- A sheet-metal latch swings on two of these, one at each side of a steel head, by about 18°.
- Datum: the head's side face, outward positive.
- Head: a 5 mm seat, 2 deep, with an M3 thread behind it. An M3 screw with a 6 mm washer clamps the piece from outside.
- Latch: 2 mm plate from 4.7 to 6.7 with a 5.2 mm hole. It must stay free however hard the screw is tightened.
- On one side a coil spring of 5.9 mm inside diameter sits between head and latch.
- The latch and its spring are in position first; the piece has to go in from outside.
- Up to 260 N across, at the plate. Greased, damp air.
- 3,000 a year.

The screw must clamp something solid while the latch stays loose. A headed sleeve does this: the screw pulls it against the floor of the seat, and the latch turns on its outside. It is turned from 303 stainless, which machines well and does not rust.

From the seat's floor to the underside of the head it is 9.0 mm long. That puts the head 7.0 mm from the side face, 0.3 mm clear of the latch. The head is 6.5 mm wide and 1.2 mm thick, enough to keep the 5.2 mm hole from slipping off.

The shank is 4.96 mm, with a 3.1 mm bore for the screw. It passes through latch and spring, and a small chamfer finds the seat. At the side face, 260 N × 5.7 mm on a section modulus of 10.1 mm³ gives 146 MPa. The 2 mm of shank inside the seat takes the force across off the screw, but is too short to hold the sleeve upright. The screw's clamp does that: 260 N × 7.7 mm about the seat's floor is 2,000 N mm, and the sleeve's end bears out to a radius of 2.23 mm, so below 900 N of clamp it tips. A clamp set by torque scatters by some 30%, so the M3 screw must be of class 8.8 and tightened to 1.2 N m: 1.2 / (0.2 × 0.003) = 2,000 N, and 1,400 N at the least. At the most it is 2,600 N, which on the shank's 11.8 mm² adds 220 MPa to the 146 from bending. The 303 must therefore be cold-drawn bar, which yields at 400 MPa.

The part in FreeCAD (millimetres):

```python
"""Latch sleeve. Goes in from outside, through latch and spring, to the floor of its seat.

z = 0 is its inner end, on the seat's floor, 2 mm inside the head's side face; Z points outward."""

import FreeCAD as App
import Part
from FreeCAD import Vector

HOLDER_W = 60
SLEEVE_D = 5
SLEEVE_SEAT = 2
LATCH_Y = 36.7
SLEEVE_BORE, SLEEVE_HEAD_D, SLEEVE_HEAD, SLEEVE_PLAY, LATCH_PLAY = 3.1, 6.5, 1.2, 0.04, 0.3
SLEEVE_Y = HOLDER_W / 2 - SLEEVE_SEAT
SLEEVE_L = LATCH_Y + LATCH_PLAY - SLEEVE_Y


def half_section(points):
    corners = [Vector(d / 2, 0, z) for d, z in points]
    return Part.Face(Part.makePolygon(corners + corners[:1]))


SLEEVE_FIT_D = SLEEVE_D - SLEEVE_PLAY
SLEEVE_OUTSIDE = [(SLEEVE_FIT_D - 0.5, 0), (SLEEVE_FIT_D, 0.4), (SLEEVE_FIT_D, SLEEVE_L), (SLEEVE_HEAD_D, SLEEVE_L), (SLEEVE_HEAD_D, SLEEVE_L + SLEEVE_HEAD)]

section = half_section([(SLEEVE_BORE, 0), *SLEEVE_OUTSIDE, (SLEEVE_BORE, SLEEVE_L + SLEEVE_HEAD)])
sleeve = section.revolve(Vector(0, 0, 0), Vector(0, 0, 1), 360)

result = sleeve
Part.show(result)
```
